- Outer skin of the left float of an amphibious robot. The float also houses the fuel tank.
- Datum: hull's left face, midway between the axles, at ground level.
- Fuel tank: 15 to 805 mm aft, 13 to 275 mm out, 762 to 1,012 mm up. Its fittings stand on top, at 55 and 335 mm aft, and must be reachable. Its 40 mm filler neck rises 750 mm aft, 180 mm out.
- Tyre tops: 635 mm up.
- Separate sheets close the back (5 mm out), the aft end (821 mm) and the faceted bow.
- Carries an aerial on top, 704 mm forward and 245 mm out; a camera, 626 mm forward and 969 mm up; and marker lamps, 429 mm forward and 720 mm aft, 940 mm up.
- Nothing may reach beyond 330 mm out.
- Water may stand 1,125 mm up; what leaks in must drain at 600 mm aft, 60 mm out.
- 60 a year.

The float needs volume above the tyres and as few seams as possible. One 1.52 mm S235 sheet is laser-cut and folded three times into bottom, flank, sloping shoulder and top. Straight bends need no special tools, and the open side lets the tank in.

The underside lies at 725 mm, 90 mm above the tyres. The flank stands 313 mm out, which clears the tank by 39 mm. The top, at 1,056 mm, leaves 44 mm over the tank for its fittings. The section is about 0.10 m², so roughly 1.55 m of length gives some 155 L of float.

Two openings in the top, 410 × 205 and 455 × 205 mm with 15 mm corner radii, reach the wiring and the tank's fittings. Ten 7.1 mm holes round each take pressed-in standoffs for its hatch. A 44 mm hole passes the filler with a grommet, and another in the bottom takes a drain boss.

The model, in build123d:

```python
"""Left fender. x runs aft and z up from the brief's datum, but y = 0 is the robot's middle, 410 inboard of the hull's left face; the left side is at -y."""

from math import radians, tan
from build123d import *

SKIN = 1.52
PANEL = 1.9
LID = 2.66
WALL = 3.04
PLATE = 4.76
BRACKET = 6.35
BEND = {SKIN: 2, PANEL: 2.5, LID: 3.5, WALL: 4, PLATE: 6, BRACKET: 11}
CLEAR = {3: 3.4, 4: 4.5, 5: 5.5, 6: 6.6, 8: 9, 10: 11, 12: 13.5, 20: 20.5, 22: 22.5}  # clearance holes
PILOT = 3.2
STANDOFF_D = 7.1
STANDOFF = 5
SLIP = 0.3  # round a tube that is welded into a plate
SIDES = (-1, 1)  # left, right
HULL_Y = 410
LEAN = 30
FENDER_DRAIN = (600, 470)
FENDER_IN, FENDER_MID, FENDER_OUT, FENDER_END = HULL_Y + STANDOFF, 682, 723.5, 821
FENDER_LOW, FENDER_WAIST, FENDER_CREASE, FENDER_SHOULDER, FENDER_TOP = 726.5, 880, 936, 1001, 1056.5
NOSE_TOP, NOSE_KNEE, CORNER_X, RECESS_IN, RECESS_OUT, RAKE = -733, 823, -689, -596, -565, 0.66
HATCHES = [(-615, -135), (-120, 405)]
HATCH_LAP = 35
HATCH_OPENING = (450, 655)
HATCH_ROWS = (438, 667)
HATCH_EDGE = 18
MARKERS, MARKER_SCREWS, SIDE_CAMERA = [(-429, 940), (720, 940)], 51, (-626, 969)
ANTENNAS, FILLER = {-1: (-704, 655), 1: (425, 655)}, (750, 590)
BOSS_SPIGOT = 44
CUT = Mode.SUBTRACT
LEFT = (0, -1, 0)


def pierce(plane, d, points, reach=8):
    """Holes through the sheet that lies on plane."""
    with BuildSketch(plane) as marks:
        with Locations(*points):
            Circle(d / 2)
    extrude(marks.sketch, amount=reach, both=True, mode=CUT)


def block(x0, x1, y0, y1, z0, z1, r=0, mode=Mode.ADD):
    """A block whose upright edges have the radius r."""
    with BuildSketch(Plane.XY.offset(z0)) as section:
        with Locations(((x0 + x1) / 2, (y0 + y1) / 2)):
            RectangleRounded(x1 - x0, y1 - y0, r) if r else Rectangle(x1 - x0, y1 - y0)
    extrude(section.sketch, amount=z1 - z0, mode=mode)


def edges_of(corners):
    return list(zip(corners, corners[1:] + corners[:1]))


def normal_of(corners):
    return sum((a.cross(b) for a, b in edges_of(corners)), Vector()).normalized()


def shared_edge(first, second):
    """An edge of each facet, where the two lie along one another."""
    for a, b in edges_of(first):
        way = (b - a).normalized()
        for c, d in edges_of(second):
            lo, hi = sorted(((c - a).dot(way), (d - a).dot(way)))
            if max((p - a).cross(way).length for p in (c, d)) < 1e-6 and min(hi, (b - a).length) - max(lo, 0) > 1:
                return a, way, (d - c).dot(way) > 0


def set_back(corners, start, inward):
    """What is left of a facet beyond the line where its bend begins."""
    kept = []
    for a, b in edges_of(corners):
        u, v = (a - start).dot(inward), (b - start).dot(inward)
        kept += [a] * (u >= 0) + ([a + (b - a) * (u / (u - v))] if u * v < 0 else [])
    return kept


def folded(t, metal, *facets, r=None):
    """Folded sheet. The facets are flat polygons on one face of it, and the metal lies toward `metal` from the first.
    Each later facet hangs on an earlier one by a bend along the edge that they share."""
    r, facets, bends = r or BEND[t], [[Vector(p) for p in f] for f in facets], []
    if normal_of(facets[0]).dot(Vector(metal)) < 0:
        facets[0].reverse()
    for k in range(1, len(facets)):
        j, (start, way, same) = next((j, e) for j in range(k) if (e := shared_edge(facets[j], facets[k])))
        if same:
            facets[k].reverse()
        bends.append((j, k, start, way))
    normals, zones = [normal_of(f) for f in facets], []
    for j, k, start, way in bends:
        into_j, into_k = normals[j].cross(way), way.cross(normals[k])
        inside = into_k.dot(normals[j]) < 0
        radius = r if inside else r + t
        back = radius * tan(radians(normals[j].get_angle(normals[k])) / 2)
        facets[j], facets[k] = set_back(facets[j], start + into_j * back, into_j), set_back(facets[k], start + into_k * back, into_k)
        zones.append((j, k, way, start + into_j * back, start + into_k * back, radius, 1 if inside else -1))
    solids = [Solid.extrude(Face(Wire.make_polygon(f)), n * t) for f, n in zip(facets, normals)]
    for j, k, way, on_j, on_k, radius, sign in zones:
        spans = [[(p - on).dot(way) for p in facets[i] if (p - on).cross(way).length < 1e-6] for i, on in ((j, on_j), (k, on_k))]
        lo, hi = max(map(min, spans)), min(map(max, spans))
        centre = on_j + way * lo - normals[j] * sign * radius
        rays = [n * sign for n in (normals[j], (normals[j] + normals[k]).normalized(), normals[k])]
        near, far = ([centre + n * length for n in rays] for length in (radius, radius + sign * t))
        section = Wire([Edge.make_three_point_arc(*near), Edge.make_line(near[2], far[2]), Edge.make_three_point_arc(*far[::-1]), Edge.make_line(far[0], near[0])])
        solids.append(Solid.extrude(Face(section), way * (hi - lo)))
    return solids[0].fuse(*solids[1:]).clean()


def nose(y, z):
    return NOSE_TOP - (FENDER_TOP - z) * tan(radians(LEAN)), -y, z


def raked(point):
    """Where the raking crease from point meets the fender's bottom."""
    return point[0] + (point[2] - FENDER_LOW) * RAKE, point[1], FENDER_LOW


def aft_of(point):
    return FENDER_END, point[1], point[2]


TOP_IN, TOP_OUT, KNEE_IN, KNEE_OUT = nose(FENDER_IN, FENDER_TOP), nose(FENDER_MID, FENDER_TOP), nose(FENDER_IN, NOSE_KNEE), nose(FENDER_MID, FENDER_WAIST)
CORNER_HIGH = (CORNER_X, -FENDER_OUT, FENDER_SHOULDER)
CORNER_LOW = (CORNER_X - (FENDER_SHOULDER - FENDER_CREASE) * tan(radians(LEAN)), -FENDER_OUT, FENDER_CREASE)
NOOK_IN, NOOK_OUT = (RECESS_IN, -FENDER_MID, FENDER_WAIST), (RECESS_OUT, -FENDER_OUT, FENDER_CREASE)


def hatch_holes(x0, x1):
    """Four along each edge and one at each end, as (x, distance from the robot's middle)."""
    a, b = x0 + HATCH_EDGE, x1 - HATCH_EDGE
    return [(a + (b - a) * k / 3, y) for k in range(4) for y in HATCH_ROWS] + [(x, sum(HATCH_ROWS) / 2) for x in (a, b)]


HATCH_SCREWS = [p for ends in HATCHES for p in hatch_holes(*ends)]
side = -1

top, flank = Plane.XY.offset(FENDER_TOP), Plane.XZ.offset(FENDER_OUT)
with BuildPart() as skin:
    add(folded(SKIN, LEFT,
               [CORNER_HIGH, CORNER_LOW, NOOK_OUT, raked(NOOK_OUT), aft_of(raked(NOOK_OUT)), aft_of(CORNER_HIGH)],
               [raked(KNEE_IN), raked(KNEE_OUT), raked(NOOK_IN), raked(NOOK_OUT), aft_of(raked(NOOK_OUT)), aft_of(raked(KNEE_IN))],
               [TOP_OUT, CORNER_HIGH, aft_of(CORNER_HIGH), aft_of(TOP_OUT)],
               [TOP_IN, TOP_OUT, aft_of(TOP_OUT), aft_of(TOP_IN)]))
    for x0, x1 in HATCHES:  # openings under the hatches
        block(x0 + HATCH_LAP, x1 - HATCH_LAP, -HATCH_OPENING[1], -HATCH_OPENING[0], FENDER_TOP - 1, FENDER_TOP + 3, 15, CUT)
    pierce(top, STANDOFF_D, [(x, -y) for x, y in HATCH_SCREWS])
    pierce(top, CLEAR[22], [(ANTENNAS[side][0], -ANTENNAS[side][1])])
    pierce(Plane.XY.offset(FENDER_LOW), BOSS_SPIGOT + SLIP, [(FENDER_DRAIN[0], -FENDER_DRAIN[1])])
    if side < 0:
        pierce(top, 44, [(FILLER[0], -FILLER[1])])
    pierce(flank, CLEAR[22], [SIDE_CAMERA])
    pierce(flank, 9, MARKERS)
    pierce(flank, PILOT, [(x + e * MARKER_SCREWS, z) for x, z in MARKERS for e in SIDES])

result = skin.part
```
